A lidar and a stereo camera in a mower's nose must keep their angle to each other for years. Measured from the ground under the drive axle (x rear, z up), the lidar, 56 mm across its foot and 265 g, stands with its foot centred at x -335, z 173, leaning 15° forward. It has four M3 threads on a 22 mm radius and a lead out of its middle. The camera looks ahead from x -415.5, centred at z 150, with M3 threads at y ±18 and a lead at its back. A cover's two posts, for 2.9 mm tapping screws, end in the same plane at y ±32, z 146. Four posts below, for 3.5 mm tapping screws, end at (-386, ±24), z 161, and (-288, ±22), z 180. The mower stops from 0.37 m/s within 10 mm, so the lidar pushes with only 2 N. It is damp there, and the lidar gives off 6.5 W. 20,000 yearly.

Two newtons will not break anything, so stiffness, alignment and heat decide. One strip of 2 mm aluminium holds both sensors. It spreads the lidar's heat and needs no coating in the damp.

From the rear the strip lies flat on the two high posts, slopes down at 15° under the lidar, runs flat over the two low posts and turns down 90° as the camera's flange. That takes three parallel bends. The lidar's lean is therefore bent in, and nobody has to set it.

The strip is 60 mm wide, just more than the lidar's foot. The flange widens to 74 mm so that the cover's posts at y ±32 find metal. A 20 mm hole lets the lidar's lead out downward, and a 9 mm hole the camera's to the rear.

All holes and the outline are cut flat in one stroke of a compound die, so they are true to each other before the strip is bent with 2 mm inner radii.

The model, in FreeCAD:

```python
"""Sensor bracket."""

import math
import FreeCAD as App
import Part
from FreeCAD import Vector

CLEAR = 3.9
LIDAR_AT = (-343.5, 0, 205)
LIDAR_TILT = 15
LIDAR_FOOT = 33
POD_SCREW_Y = 32
CAMERA_Z = 150
SENSOR_Z, SENSOR_STEP, SENSOR_T, SENSOR_FACE, SENSOR_END = 163, 182, 2, -415.5, -281
SENSOR_SCREWS = [(-386, 24, SENSOR_Z - SENSOR_T), (-288, 22, SENSOR_STEP - SENSOR_T)]
LIDAR_SCREWS, CAMERA_SCREW_Y = (22, 4, 45), 18


def pairs(points):
    """Each place, and its twin on the left side."""
    return [(p[0], side * p[1], *p[2:]) for p in points for side in (1, -1)]


def ring(radius, count, start=0):
    return [(radius * math.cos(a), radius * math.sin(a)) for a in (math.radians(start + 360 * k / count) for k in range(count))]


def contour(corners):
    """The face of an outline with its corners rounded."""
    points, arcs, edges = [Vector(x, y, 0) for x, y, _ in corners], [], []
    for k, (_, _, r) in enumerate(corners):
        p = points[k]
        if not r:
            arcs.append((p, None, p))
            continue
        a, b = (p - points[k - 1]).normalize(), (points[(k + 1) % len(points)] - p).normalize()
        half = a.getAngle(b) / 2
        middle = p + (b - a).normalize() * (r * (1 / math.cos(half) - 1))
        arcs.append((p - a * (r * math.tan(half)), middle, p + b * (r * math.tan(half))))
    for k, (start, middle, end) in enumerate(arcs):
        edges.append(Part.LineSegment(arcs[k - 1][2], start).toShape())
        if middle is not None:
            edges.append(Part.Arc(start, middle, end).toShape())
    return Part.Face(Part.Wire(edges))


def slab(profile, y0, y1):
    """A side profile (x, z) drawn across from y0 to y1."""
    face = contour(profile)
    face.Placement = App.Placement(Vector(0, y1, 0), App.Rotation(Vector(1, 0, 0), 90))
    return face.extrude(Vector(0, y0 - y1, 0))


def bore(at, z0, z1, d, plane=App.Placement()):
    return Part.makeCylinder(d / 2, z1 - z0, Vector(at[0], at[1], z0)).transformed(plane.toMatrix())


def bent(path, t, r):
    """The outline of a strip, t thick, on the left of a path, bent to an inner radius r."""
    points = [Vector(x, y, 0) for x, y in path]
    ways = [(b - a).normalize() for a, b in zip(points, points[1:])]
    near, far = [], []
    for p, a, b in zip(points, [ways[0], *ways], [*ways, ways[-1]]):
        turn = a.cross(b).z
        q = p + Vector(-a.y - b.y, a.x + b.x, 0) * (t / (1 + a.dot(b)))
        near.append((p.x, p.y, 0 if abs(turn) < 1e-9 else r + t * (turn > 0)))
        far.append((q.x, q.y, 0 if abs(turn) < 1e-9 else r + t * (turn < 0)))
    return near + far[::-1]


LIDAR_PLANE = App.Placement(Vector(*LIDAR_AT), App.Rotation(Vector(0, 1, 0), -LIDAR_TILT))
foot = LIDAR_PLANE * App.Placement(Vector(0, 0, -LIDAR_FOOT), App.Rotation())
# local x along y, local y along z, normal +x
YZ = App.Placement(Vector(0, 0, 0), App.Rotation(Vector(1, 1, 1), 120))


def sensor_path():
    """The sensor bracket's upper face, from the rear foot over the lidar's slope to the camera's flange."""
    origin, slope = foot.Base, math.tan(math.radians(LIDAR_TILT))
    return [(SENSOR_END, SENSOR_STEP), *[(origin.x + (z - origin.z) / slope, z) for z in (SENSOR_STEP, SENSOR_Z)], (SENSOR_FACE, SENSOR_Z), (SENSOR_FACE, CAMERA_Z - 10)]


SENSOR_HALF, SENSOR_EARS = 30, (37, CAMERA_Z + 3)
SENSOR_HOLES = [(side * y, z) for y, z in ((POD_SCREW_Y, CAMERA_Z - 4), (CAMERA_SCREW_Y, CAMERA_Z)) for side in (1, -1)]

strip = slab(bent(sensor_path(), SENSOR_T, SENSOR_T), -SENSOR_HALF, SENSOR_HALF)

ears = Part.makeBox(SENSOR_T, 2 * SENSOR_EARS[0], SENSOR_EARS[1] - (CAMERA_Z - 10), Vector(SENSOR_FACE, -SENSOR_EARS[0], CAMERA_Z - 10))
ears = ears.makeFillet(2, [e for e in ears.Edges if abs(e.Length - SENSOR_T) < 1e-6])

holes = [
    *[bore(p, p[2] - 1, p[2] + 3, CLEAR) for p in pairs(SENSOR_SCREWS)],
    *[bore(p, -3, 1, 3.4, foot) for p in ring(*LIDAR_SCREWS)],
    bore((0, 0), -3, 1, 20, foot),
    *[bore(p, SENSOR_FACE - 1, SENSOR_FACE + 3, 3.4, YZ) for p in SENSOR_HOLES],
    bore((0, CAMERA_Z - 1), SENSOR_FACE - 1, SENSOR_FACE + 3, 9, YZ),
]

bracket = strip.fuse(ears).removeSplitter().cut(holes)

result = bracket
Part.show(result)
```
